Under a small survey boat, a shaft tube and a guard fin hang from a plate bolted to the keel. This piece joins tube and plate.

1. The plate is stainless steel 316, 360 mm long and 58 mm wide. The datum is the centre of its underside, which rises aft at 7.1 degrees.
2. The tube is 30 mm stainless steel 316 and falls aft at 8 degrees. Its top lies 57 mm below the datum. Its aft end is 189 mm behind the datum, and a bush is pressed in there after welding. The tube's bore is 22 mm, and the bush's seat is 24 mm across and 62 mm deep.
3. Tube and fin weigh about 6 kg. In a crane's snatch they pull with 120 N, in any direction.
4. The boat needs ballast, so weight here is welcome.
5. It stays in salt water.
6. Quantity: 40 a year.

The gap between plate and tube is a wedge that opens aft at 15 degrees, so one flat plate on edge fills it. I laser-cut it from 12 mm stainless steel 316L, which welds to both neighbours and sets up no corrosion cell with them. The L is for low carbon: plain 316 this thick can corrode beside its welds in salt water. The same welds heat the 8 mm plate and the tube, so these should be 316L too.

Strength doesn't set the thickness. Even if 120 N acts sideways 150 mm below the plate, it gives about 2 MPa over a root of 340 x 12 mm. The thickness is there for weight: the piece adds nearly 2 kg of ballast under the hull, and gives room for a solid weld on both sides.

It is about 12 mm high at the front and 103 mm at the back. The top edge stops 10 mm short of each end of the bolted plate, so the weld can run round. The lower edge ends about 18 mm before the tube's end. So its weld runs over 44 mm of the bush's seat, and would pull a finished seat out of round. The tube therefore keeps its 22 mm bore until it is welded, and the seat is bored to 24 mm after that. All edges are straight. Once welded and bored, the whole is pickled, which takes off the heat tint, and passivated.

The model, in build123d:

```python
"""Skeg web, the piece between plate and tube, in the boat's coordinates: x runs aft from the bow, z up from the fin's sole. The brief's datum lies at (2031.5, 0, 215.1)."""

import math
from bisect import bisect
from build123d import *

KEEL = [(-30, 21, 312), (0, 22, 296), (130, 25, 240), (300, 31, 202), (600, 42, 176), (900, 48, 170), (1400, 48, 170), (1600, 48, 177), (1750, 48, 192), (1830, 48, 202), (2214, 48, 250), (2246, 48, 254), (2340, 48, 260), (2530, 48, 260)]
MOTOR_X, MOTOR_Z, SHAFT_FALL = 1240, 254, 8
TUBE_D = 30
KEEL_PLATE = (360, 58, 8)
KEEL_PLATE_X = 2030
KEEL_SEAT = 4
SKEG_T = 12
SKEG_X = (1790, 2205)
SIDES = (-1, 1)


def tan(degrees):
    return math.tan(math.radians(degrees))


def fair(rows, x):
    """The sizes at x, on fair curves through the rows."""
    k = min(max(bisect([r[0] for r in rows], x) - 1, 0), len(rows) - 2)
    rate = lambda j: [(v - u) / (rows[j + 1][0] - rows[j][0]) for u, v in zip(rows[j], rows[j + 1])]
    slope = lambda j: [2 * p * q / (p + q) if p * q > 0 else 0 for p, q in zip(rate(max(j - 1, 0)), rate(min(j, len(rows) - 2)))]
    h = rows[k + 1][0] - rows[k][0]
    t = (x - rows[k][0]) / h
    return [(1 + 2 * t) * (1 - t) ** 2 * a + t * (1 - t) ** 2 * h * p + t * t * (3 - 2 * t) * b + t * t * (t - 1) * h * q for a, b, p, q in zip(rows[k], rows[k + 1], slope(k), slope(k + 1))][1:]


def facing(at, normal, along=(1, 0, 0)):
    normal = Vector(normal).normalized()
    return Plane(at, x_dir=Vector(along) - normal * normal.dot(Vector(along)), z_dir=normal).location


def keel_place():
    """On the keel's straight run, z up into the boat."""
    z = lambda x: fair(KEEL, x)[1]
    return facing((KEEL_PLATE_X, 0, z(KEEL_PLATE_X)), (z(KEEL_PLATE_X) - z(KEEL_PLATE_X + 1), 0, 1))


def tube_edge(x, side):
    """On the stern tube's top (1) or underside (-1)."""
    return x, MOTOR_Z - (x - MOTOR_X) * tan(SHAFT_FALL) + side * TUBE_D / 2 / math.cos(math.radians(SHAFT_FALL))


under = [(keel_place() * Pos(end * (KEEL_PLATE[0] / 2 - 10), 0, -KEEL_SEAT - KEEL_PLATE[2])).position for end in SIDES]
with BuildPart() as web:
    with BuildSketch(Plane.XZ):
        Polygon(tube_edge(under[0].X, 1), tube_edge(SKEG_X[1], 1), *[(p.X, p.Z) for p in under[::-1]], align=None)
    extrude(amount=SKEG_T / 2, both=True)

result = web.part
```
